- Two return springs lift the crossbar of a workshop press; this part hangs the upper end of one spring from the top beam.
- Datum: the beam's flat steel underside, on the spring's axis.
- Spring: 3.8 mm wire, ending in an open loop 20 mm across inside. The top of the loop, at the wire's centre, hangs 18.6 mm below the datum.
- Pull: 120 N at rest, 460 N at full travel, straight down, 20 jobs a day for ten years.
- The spring is hooked in by hand and must not slip off when it is slack or swings.
- Room: a plate welded under the beam begins 22 mm from the axis, toward the beam's middle.
- 6,000 a year, for damp garages.

A closed ring gives the spring nothing to slip off, and the spring's own open loop lets it be hooked in. I bend the ring from 6 mm S235 rod in two bends, 15 mm inside and 27 mm outside. It stays 8.5 mm clear of the plate beside it.

The ends meet at the top with a gap of about 4 degrees. That side faces the beam, so the weld that fixes the ring also closes it. A flat ground 0.5 mm deep over the joint gives the round rod a face to sit on.

At 460 N the ring bends most where the spring hangs: 0.32 x 460 N x 10.5 mm / 21.2 mm³ = 73 MPa. The tight curve raises that somewhat at the inner face, but mild steel yields at 235 MPa and welds easily. The ring is powder coated together with the beam.

CAD program (build123d, mm):

```python
"""Spring eye. A ring of rod about z, with its butt toward +y, which is up on the press; origin at the ring's centre, 13 mm below the beam's underside."""

from build123d import *

UPRIGHT_L = 1200
FOOT_T = 3
HEIGHT = FOOT_T + UPRIGHT_L
BEAM_H = 80
BRACKET_H = 86
EYE_R, EYE_WIRE, EYE_GAP = 10.5, 6, 4  # centre-line radius; gap in degrees, closed by the weld
EYE_FLAT = 0.5  # ground over the butt, where it lies on the beam
BEAM_Z = HEIGHT - BRACKET_H / 2
BEAM_UNDER = BEAM_Z - BEAM_H / 2
EYE_Z = BEAM_UNDER - EYE_R - EYE_WIRE / 2 + EYE_FLAT

with BuildPart() as eye:
    with BuildSketch(Plane.YZ.rotated((0, 0, EYE_GAP / 2))):
        with Locations((EYE_R, 0)):
            Circle(EYE_WIRE / 2)
    revolve(axis=Axis.Z, revolution_arc=360 - EYE_GAP)
    split(bisect_by=Plane.XZ.offset(EYE_Z - BEAM_UNDER))

result = eye.part
```
